This part keeps a worm's end bearing in its housing. Origin is the worm's axis on the housing's end face; x points to the worm wheel and y to the mounting face. The bearing, 19 mm outside with an inner ring of 10.2 mm, lies 0.5 mm below the end face. A shim ring, 13 to 19 mm, fills that gap flush. The housing has M2.5 threads at (8.0, 8.9) and (-8.0, -8.9). A motor 22 mm across runs past, parallel to the worm, centred at (-3.1, -23.8), and the mounting face is at y = 13. When somebody leans on the camera, the worm thrusts outward with 630 N. Any bending here becomes end play. 800 a year, used indoors.

The cap must cover the shim, clear the turning ring and stay stiff under 630 N. I laser-cut it from 3.04 mm stainless 304, which is nearly three times as stiff as aluminium, and tumble off the burrs.

A 20 mm disc covers the whole shim. Its 11.5 mm hole clears the inner ring. Two ears of 3.5 mm radius carry the screws, in 2.7 mm holes. They pass the motor by about 1.2 mm and the mounting face by 0.6 mm, so they can't grow. Fillets of 2 mm join them to the disc.

The weakest section runs through the hole, with 8.5 mm of metal left. Each screw takes 315 N, and the bending there is 315 x (12 - 5.1) = 2170 N mm, about 165 MPa, against some 200 for the plate's yield. That settles the thickness.

CAD program (build123d, mm):

```python
"""Worm cap. z = 0 is its outer face; the face at z = PLATE lies on the housing's end face."""

from math import cos, hypot, radians, sin
from build123d import *

PLATE = 3.04                                     # worm caps
CLEAR = {2: 2.2, 2.5: 2.7, 3: 3.4, 4: 4.5, 5: 5.5, 6: 6.6}


def ring(count, radius, start=0.0):
    return [(radius * cos(radians(start + 360 * k / count)), radius * sin(radians(start + 360 * k / count))) for k in range(count)]


CAP_SCREWS = ring(2, 12, 48)
CAP_R = 10
CAP_EAR = 3.5
CAP_HOLE = 11.5

with BuildPart() as cap:
    with BuildSketch() as outline:
        Circle(CAP_R)
        SlotCenterPoint((0, 0), CAP_SCREWS[0], 2 * CAP_EAR)
        fillet(outline.vertices().filter_by(lambda v: abs(hypot(v.X, v.Y) - CAP_R) < 0.01 and abs(v.Y) > 0.01), 2)
        Circle(CAP_HOLE / 2, mode=Mode.SUBTRACT)
        with Locations(*CAP_SCREWS):
            Circle(CLEAR[2.5] / 2, mode=Mode.SUBTRACT)
    extrude(amount=PLATE)

result = cap.part
```
